A sweeping brush hangs from a gearbox on top of a steel housing. We need the housing's top plate, 60 a year.

Datum: the brush's upright axis. The gearbox stands on the plate, with a register 69.96 mm in diameter and 3 mm deep. It has four M8 threads on a 95 mm circle, the first 57° from the x axis, and its screws come from below.

Under the plate stands a folded wall, 6.35 mm thick. Its outside runs through (-23, 119), (-75, 119), (-75, -25) and (-30, -70). The front, out to x = 73, is closed by a thin guard. A bearing in the housing's floor guides the same shaft, so the two seats must share one axis.

The brush motor turns with up to 62 N m, and a snagged brush pushes the gearbox sideways with 1.3 kN. Wet, dusty work.

The plate has to place the gearbox truly above the bearing, more than it has to be strong. It is laser-cut from 6.35 mm S235, more than twice the depth of the 3 mm register.

The 70 mm bore takes the sideways 1.3 kN through the register, so the screws only clamp and carry torque: 62 N m on four screws at 47.5 mm is 330 N each. Laser cutting and welding can't hold the bore on one axis with the floor's. So it is finished after welding, in one set-up with the floor, and then has 0.04 mm of play on the register. Laser-cut to 70 mm at once, the plate would have no metal left to true it. So the program draws the bore as the laser cuts it, at 66 mm, which leaves 2 mm all round. The floor's bore needs the same metal, so the floor's designer is asked to have it cut to 66 mm too.

Four 9 mm holes pass the M8 screws. The outline follows the wall's outer face on three sides, for the weld, and runs on to x = 75 and y = -70, so it also roofs the guarded front. The two corners over the wall's bends have a 14 mm radius. The plate is painted with the housing, with the bore masked, since a coat of paint is thicker than the play on the register.

CAD program (FreeCAD, mm):

```python
"""Head top."""

import math
import FreeCAD as App
import Part
from FreeCAD import Vector


def sin(a):
    return math.sin(math.radians(a))


def cos(a):
    return math.cos(math.radians(a))


def ahead(point, angle, length):
    return (point[0] + length * cos(angle), point[1] + length * sin(angle))


T6 = 6.35
CLEAR = {3: 3.2, 4: 4.5, 5: 5.5, 6: 6.6, 8: 9, 10: 11, 12: 13.5}
BRUSH_GEAR = (48, 74, 42, 165, 100, 245, 95, 25)
HEAD_WEB = -75
HEAD_RIGHT = -25
HEAD_WING = 45
HEAD_LEFT = 119
HEAD_FRONT = 75
PILOT_D = 70  # finished after welding, in one set-up with the floor's bore
BORE_STOCK = 2  # the laser leaves this all round for it
BRUSH_GEAR_TURN = 12


def outline(*points):
    """A face through (x, y, corner radius)."""
    corners = [Vector(x, y, 0) for x, y, radius in points]
    arcs = []
    for i, corner in enumerate(corners):
        radius = points[i][2]
        back = (corners[i - 1] - corner).normalize()
        on = (corners[(i + 1) % len(corners)] - corner).normalize()
        half = back.getAngle(on) / 2
        setback = radius / math.tan(half)
        middle = (back + on).normalize() * (radius / math.sin(half) - radius)
        arcs.append((corner + back * setback, corner + middle, corner + on * setback))
    edges = []
    for i, arc in enumerate(arcs):
        edges.append(Part.Arc(*arc).toShape())
        edges.append(Part.LineSegment(arc[2], arcs[(i + 1) % len(arcs)][0]).toShape())
    return Part.Face(Part.Wire(edges))


def circle_of(pcd, count, start=45):
    return [ahead((0, 0), start + k * 360 / count, pcd / 2) for k in range(count)]


def plate(t, face, *drillings):
    """A flat piece on z = 0, with (diameter, points) for each size of hole."""
    part = face.extrude(Vector(0, 0, t))
    holes = [
        Part.makeCylinder(d / 2, t + 2, Vector(x, y, -1))
        for d, points in drillings
        for x, y in points
    ]
    return part.cut(holes)


WING_TIP = ahead((HEAD_WEB, HEAD_RIGHT), -45, HEAD_WING / cos(45))


def head_face():
    return outline(
        (HEAD_WEB, HEAD_LEFT, 14),
        (HEAD_WEB, HEAD_RIGHT, 14),
        (*WING_TIP, 3),
        (HEAD_FRONT, WING_TIP[1], 8),
        (HEAD_FRONT, HEAD_LEFT, 8),
    )


GEAR_HOLES = circle_of(BRUSH_GEAR[6], 4, 45 + BRUSH_GEAR_TURN)

result = plate(T6, head_face(), (PILOT_D - 2 * BORE_STOCK, [(0, 0)]), (CLEAR[8], GEAR_HOLES))
Part.show(result)
```
